Needed: the swinging half of a hard stop that lets a robot's turret turn 180° each way and little further. 150 a year.

All sizes are from the pivot's axis and the seat face on the base.

- The pivot is a Ø27.92 journal, with a head 38.2 mm above the seat.
- The turret's axis is 366 mm away. A Ø40 peg circles it at 270 mm radius, from 1 to 72 mm above the seat.
- Two fixed ears, 38 mm high, stop the swing at 24° each side. Their flat faces lie 12 mm off the pivot's axis and support from 44 to 79 mm out.
- The turning ring begins 133 mm from the pivot.
- At the stop the peg pushes with 50 kN, 91 mm out.
- It must swing freely when pushed. Factory air.

The ears set the arm's width at 24 mm. Length and thickness are mine to choose.

The arm reaches 114 mm, well past the peg's contact at 91 mm and 19 mm short of the turning ring. Contact lies 12 mm beyond the ear's end, so the arm bends there with 50 kN × 12 mm = 600 N m. At 18 mm thick its section modulus is 1,728 mm³, which gives 347 MPa. That calls for 42CrMo4 rather than mild steel.

The arm sits in the top 18 mm of a 38 mm high hub, level with the upper part of the ears. The tall hub gives the Ø28 bore a long bearing on the journal, and 0.2 mm stays free under the pivot's head. Radii of 9 mm join arm and hub.

It is milled from flat bar in two set-ups and the pivot is bored. A forging die would not pay at 150 a year.

The part in FreeCAD (millimetres):

```python
"""Stop dog. The peg pushes it aside against an ear, so that the turret turns a full half circle each way and little further."""

import math
import FreeCAD as App
import Part
from FreeCAD import Vector

DOG_SEAT = 262
DOG_TOP = 300
DOG_HUB_R = 26
DOG_LENGTH = 114
DOG_WIDTH = 24
DOG_THICK = 18
DOG_PIN_D = 24

DOG_HEIGHT = DOG_TOP - DOG_SEAT


def dog_plan():
    side, corner, neck = DOG_WIDTH / 2, 6, 9
    bend = corner * (1 - math.sqrt(0.5))

    # The neck fillet touches the hub circle and the side of the arm
    centre_y = side + neck
    centre_x = math.sqrt((DOG_HUB_R + neck) ** 2 - centre_y ** 2)
    centre = Vector(centre_x, centre_y, 0)
    inward = Vector(-centre_x, -centre_y, 0).normalize()
    on_hub = inward * -DOG_HUB_R
    middle = centre + (inward + Vector(0, -1, 0)).normalize() * neck

    def line(a, b):
        return Part.LineSegment(Vector(*a), Vector(*b)).toShape()

    def arc(a, b, c):
        return Part.Arc(Vector(*a), Vector(*b), Vector(*c)).toShape()

    edges = [
        line((centre_x, -side, 0), (DOG_LENGTH - corner, -side, 0)),
        arc((DOG_LENGTH - corner, -side, 0), (DOG_LENGTH - bend, -side + bend, 0), (DOG_LENGTH, -side + corner, 0)),
        line((DOG_LENGTH, -side + corner, 0), (DOG_LENGTH, side - corner, 0)),
        arc((DOG_LENGTH, side - corner, 0), (DOG_LENGTH - bend, side - bend, 0), (DOG_LENGTH - corner, side, 0)),
        line((DOG_LENGTH - corner, side, 0), (centre_x, side, 0)),
        arc((centre_x, side, 0), (middle.x, middle.y, 0), (on_hub.x, on_hub.y, 0)),
        arc((on_hub.x, on_hub.y, 0), (-DOG_HUB_R, 0, 0), (on_hub.x, -on_hub.y, 0)),
        arc((on_hub.x, -on_hub.y, 0), (middle.x, -middle.y, 0), (centre_x, -side, 0)),
    ]
    return Part.Face(Part.Wire(edges))


plan = dog_plan().translated(Vector(0, 0, DOG_HEIGHT - DOG_THICK))
dog = plan.extrude(Vector(0, 0, DOG_THICK))
dog = dog.fuse(Part.makeCylinder(DOG_HUB_R - 1, DOG_HEIGHT - DOG_THICK))
dog = dog.cut(Part.makeCylinder(DOG_PIN_D / 2 + 2, DOG_HEIGHT))

result = dog.removeSplitter()
Part.show(result)
```
